At the end of each arm of our spraying drone, one part ties three things together: the arm tube, the motor above it and the spray nozzle below. Number needed: 8,000 a year.

x runs outward from the rotor's axis, z up from the tube's axis. The tube is carbon, 40 mm outside and 1.5 thick, and ends at x = 43. It has 4.2 mm holes in both sides at x = −14.

The motor's plate lies at z = 22.5, with M4 screws at x = −46 and 12, y = ±15.5. Its leads come up through a 20 mm hole at x = −28. The nozzle hangs from z = −37 on four rubber mounts with M4 studs, at x = −33 and 5, y = ±14. Its hose and lead drop through a 14 mm hole at x = −14.

The rotor lifts 240 N, twists with 9 N m and rocks with 14 N m. The part must come off the tube for service.

Ring, motor seat and nozzle pad all keep one section along the tube, so I extrude the profile in 6061, saw it 72 mm long, from x = −52 to 20, and mill and drill the rest.

The ring is 4 mm thick round the tube, but only 2.5 at its crown, under the motor's plate. Above, it fills out to a 42 mm wide flat, which gives the plate's screws about 10 mm of thread. Below, two ears with a 3 mm gap run down to a pad 40 mm wide and 4 thick.

The pad would tie the ears together. A 2 mm slot milled above it frees one of them, so that two M4 screws can close the ring while the pad stays whole.

Friction alone shouldn't hold the rocking moment on a smooth tube. Two M4 screws at x = −14 enter the tube's side holes. If they took all 14 N m, each would carry 14/0.04 = 350 N, or 350/(4 × 1.5) = 58 MPa on the tube's wall. They also set the rotor upright.

The part in CadQuery (millimetres):

```python
"""Motor clamp."""

import math
import cadquery as cq

NOZZLE_X = -14  # nozzle axis from the rotor axis
TUBE_D = 40
CLAMP_X, CLAMP_D, CLAMP_TOP, CLAMP_FLAT = (-52, 20), 48, 22.5, 21
BAND_X, BAND_W, BAND_H, BAND_RISE, BAND_R = (-28, 14), 8, 18, 2, 4  # the raised bands on the clamp's sides
EAR_W, EAR_GAP, EAR_CUT, EAR_Z, EAR_SCREWS, PAD_Z, PAD_T, PAD_W = 9, 3, 2, -27, (-43, 13), -37, 4, 40
LEAD_X, LEAD_D, HOSE_HOLE = -28, 20, 14  # cable ways out of the tube
LID_SCREWS = [(x, y) for x in (-46, 12) for y in (15.5, -15.5)]
DAMPERS = (19, 14)
SIDES = (1, -1)


def tan(angle):
    return math.tan(math.radians(angle))


def four(x, y):
    return [(a * x, b * y) for a in SIDES for b in SIDES]


def clamp_plane():
    return cq.Workplane("YZ", origin=(CLAMP_X[0], 0, 0))


def rod(d):
    """A round bar as long as the clamp."""
    return clamp_plane().circle(d / 2).extrude(CLAMP_X[1] - CLAMP_X[0])


def oblong(y0, y1, z0, z1, radius=0):
    """A rectangular bar as long as the clamp, with rounded long edges."""
    bar = (
        clamp_plane()
        .center((y0 + y1) / 2, (z0 + z1) / 2)
        .rect(y1 - y0, z1 - z0)
        .extrude(CLAMP_X[1] - CLAMP_X[0])
    )
    return bar.edges("|X").fillet(radius) if radius else bar


def bore(d, start, way, depth, point=118):
    """What a drill takes out: the full diameter to that depth, and its point."""
    start, way = cq.Vector(*start), cq.Vector(*way)
    tip = cq.Solid.makeCone(d / 2, 0, d / 2 / tan(point / 2), start + way * depth, way)
    return cq.Workplane(obj=cq.Solid.makeCylinder(d / 2, depth, start, way)).union(cq.Workplane(obj=tip))


def down(places, z, d, depth):
    return [(d, (x, y, z), (0, 0, -1), depth) for x, y in places]


# diameter, start, way, depth
CLAMP_HOLES = [
    *down(LID_SCREWS, CLAMP_TOP, 4, 13),
    (LEAD_D, (LEAD_X, 0, CLAMP_TOP), (0, 0, -1), 9),
    (HOSE_HOLE, (NOZZLE_X, 0, PAD_Z), (0, 0, 1), 21),
    *[(4, (NOZZLE_X + x, y, PAD_Z), (0, 0, 1), PAD_T + 1.5) for x, y in four(*DAMPERS)],
    *[(4, (NOZZLE_X, side * CLAMP_D / 2, 0), (0, -side, 0), 5) for side in SIDES],
    *[(4.5, (x, -EAR_W, EAR_Z), (0, 1, 0), EAR_W - EAR_GAP / 2) for x in EAR_SCREWS],
    *[(4, (x, EAR_W, EAR_Z), (0, -1, 0), EAR_W - 0.5) for x in EAR_SCREWS],
]


def clamp_body():
    """A ring with two ears, a flat for the motor above and a pad for the nozzle below."""
    return (
        rod(CLAMP_D)
        .cut(oblong(-30, 30, CLAMP_TOP, 30))
        .union(oblong(-CLAMP_FLAT, CLAMP_FLAT, 0, CLAMP_TOP, radius=1.5))
        .union(oblong(-CLAMP_D / 2 - BAND_RISE, CLAMP_D / 2 + BAND_RISE, -BAND_H / 2, BAND_H / 2, radius=1.5))
        .union(oblong(-EAR_W, EAR_W, PAD_Z + 1, 0))
        .union(oblong(-PAD_W / 2, PAD_W / 2, PAD_Z, PAD_Z + PAD_T, radius=1))
        .cut(rod(TUBE_D))
        .cut(oblong(-EAR_GAP / 2, EAR_GAP / 2, PAD_Z + PAD_T, 0))
    )


BAND_EDGES = [CLAMP_X[0] - BAND_R, *[x + way * BAND_W / 2 for x in BAND_X for way in (-1, 1)], CLAMP_X[1] + 2 * BAND_R]
BAND_GAPS = list(zip(BAND_EDGES[::2], BAND_EDGES[1::2]))  # where the profile's side ribs are milled away

part = clamp_body()
part = part.cut(oblong(-EAR_W, 0, PAD_Z + PAD_T, PAD_Z + PAD_T + EAR_CUT))  # frees one ear from the pad
for side in SIDES:
    for x0, x1 in BAND_GAPS:
        part = part.cut(
            cq.Workplane("XY")
            .center((x0 + x1) / 2, side * (CLAMP_D / 2 + 1.5 * BAND_R))
            .rect(x1 - x0, 3 * BAND_R)
            .extrude(BAND_H / 2 + 1, both=True)
            .edges("|Z")
            .fillet(BAND_R)
        )
for d, start, way, depth in CLAMP_HOLES:
    part = part.cut(bore(d, start, way, depth))

result = part
```
